A sheet band closes the base of a mobile robot below its deck. It is made in two halves; this one is the left side and the front. Datum: the band's lower edge, at the robot's centre; x forward, y left, z up.

- The whole band measures 608 x 326 mm outside. The other half starts at x 288 on the right side, and has a 16 mm return that meets this half at the rear left corner.
- The deck's underside is at z 79, and the rail tops at z 77.5, centred on y ±136. Nut heads, 13 mm across and 1.5 high, stand on the left rail at x -180, -40, 100 and 240.
- The tyres' inner sides are at y ±167.5.
- A controller, 222 mm wide, is slid in through the front. Its top passes at z 68, and parts hang from its floor to below the band.
- A cover closes that way with M4 screws at y ±136, z 14 and 62.5.
- The welded band may be 2.5 mm out of place.
- Yearly need: 200.

The band carries nothing but knocks, so 1.5 mm DC01 is enough, cut and folded in one piece. The side stands 4.5 mm from the tyre.

A flange 42 mm wide turns in along the top of the side and lies on the rail. The deck nips it there, so the band needs no screws of its own. Its four 19 mm holes clear the 13 mm nut heads by 3 mm all round, and the band can shift until the deck goes down. The bare flange is only as thick as the nut heads are high, so it is the paint on its two faces, 0.1 mm or more in all, that lets the deck grip it. The flange must not be masked, and should be seen to stand proud of the nut heads before the deck goes down.

The front has an opening 228 mm wide and 71 mm high, which leaves the controller 3 mm at each side and above. It is open at the bottom, because the parts under the controller's floor must pass too. Beside it are four 5.4 mm holes for M4 clinch nuts. A 16 mm return at the far corner meets the other half for welding.

The model, in build123d:

```python
"""Front skirt.

The origin is on the outer face of the left side, at its lower edge and half way along the robot; x points forward, y up and z in toward the robot's middle.
"""

import math
from build123d import *

SHELL_L = 704
SEAM = 0.1
NOSE = 48
SIDE_L = SHELL_L - 2 * NOSE
DECK_T = 4
DECK_TOP = 272
SKIRT_W, SKIRT_T, SKIRT_R, SKIRT_BOTTOM, SKIRT_RETURN, SKIRT_FLANGE = 326, 1.5, 3, 189, 16, 42
SKIRT_HOLE = 19
SKIRT_H = DECK_TOP - DECK_T - SKIRT_BOTTOM
TAB_ROOT = 148
TAB_TIP = 60
TAB_H = 46
STOP_Z = 162
STOP_HOLE = 16.2
SERVICE_W = 228
SERVICE_H = 71
SERVICE_SCREWS = [(y, z) for y in (-136, 136) for z in (14, 62.5)]
HANDLE_Y = 72
HANDLE_Z = 254
HANDLE_HOLE = 26
RAIL_Y = 136
DECK_SCREW_X = (-180, -40, 100, 240)
CLINCH = {4: (5.4, 7.9, 2), 5: (6.4, 8.7, 2)}  # shank, body, height
BASE = (Align.CENTER, Align.MIN)


def holes(points, d, depth, plane=Plane.XY):
    """Round holes from a plane, along its normal for a positive depth."""
    with BuildSketch(plane) as circles:
        with Locations(*points):
            Circle(d / 2)
    extrude(circles.sketch, amount=depth, dir=plane.z_dir, mode=Mode.SUBTRACT)


def setback(angle, t, r):
    """From the sharp corner of a sheet's reference face to the start of the bend."""
    return (r + t if angle > 0 else r) * math.tan(math.radians(abs(angle) / 2))


def fold(plane, at, way, width, angle, t, r):
    """Adds a bend at an edge of a panel and gives the next panel's plane, whose y leads away from the sharp corner."""
    edge = Plane(plane.location * Pos(*at) * Rot(0, 0, way - 90))
    back = setback(angle, t, r)
    with BuildSketch(Plane(edge.from_local_coords((0, -back, t / 2)), edge.x_dir, edge.y_dir)) as section:
        Rectangle(width, t)
    pivot = Axis(edge.from_local_coords((0, -back, t + r if angle > 0 else -r)), edge.x_dir * math.copysign(1, angle))
    revolve(section.sketch, pivot, abs(angle))
    return Plane(edge.location * Rot(angle, 0, 0))


def flange(plane, at, way, width, length, angle, t, r):
    """A bend and a plain flange that ends at length from the sharp corner."""
    face, back = fold(plane, at, way, width, angle, t, r), setback(angle, t, r)
    with BuildSketch(face) as leg:
        with Locations((0, back)):
            Rectangle(width, length - back, align=BASE)
    extrude(leg.sketch, amount=t)
    return face


rear = False

back, half = setback(90, SKIRT_T, SKIRT_R), SIDE_L / 2
high, free = SKIRT_H - back, SKIRT_RETURN + SEAM - half
with BuildPart() as band:
    with BuildSketch():
        Polygon((free, 0), (half - back, 0), (half - back, high), (free, high), align=None)
    extrude(amount=SKIRT_T)
    top = flange(Plane.XY, (0, SKIRT_H), 90, -2 * free, SKIRT_FLANGE, 90, SKIRT_T, SKIRT_R)
    holes([(-x if rear else x, SKIRT_W / 2 - RAIL_Y) for x in DECK_SCREW_X], SKIRT_HOLE, SKIRT_T, top)  # the deck nips the coated flange
    end = fold(Plane.XY, (half, high / 2), 0, high, 90, SKIRT_T, SKIRT_R)
    face = Plane(end.location * Pos(high / 2, SKIRT_W / 2) * Rot(0, 0, 90))  # from the middle of the lower edge, y up
    with BuildSketch(face) as outline:
        Rectangle(SKIRT_W - 2 * back, SKIRT_H, align=BASE)
        if rear:
            Polygon((-TAB_ROOT / 2, 0), (-TAB_TIP / 2, -TAB_H), (TAB_TIP / 2, -TAB_H), (TAB_ROOT / 2, 0), align=None)
            fillet([v for v in outline.vertices() if abs(v.X) < TAB_ROOT / 2 + 1], 14)
        else:
            RectangleRounded(SERVICE_W, 2 * SERVICE_H, 4, mode=Mode.SUBTRACT)
    extrude(amount=SKIRT_T)
    if rear:
        holes([(0, STOP_Z - SKIRT_BOTTOM)], STOP_HOLE + 3, SKIRT_T, face)
        holes([(y, HANDLE_Z - SKIRT_BOTTOM) for y in (-HANDLE_Y, HANDLE_Y)], HANDLE_HOLE, SKIRT_T, face)
    else:
        holes(SERVICE_SCREWS, CLINCH[4][0], SKIRT_T, face)
    flange(end, (0, SKIRT_W), 90, high, SKIRT_RETURN, 90, SKIRT_T, SKIRT_R)

result = band.part
```
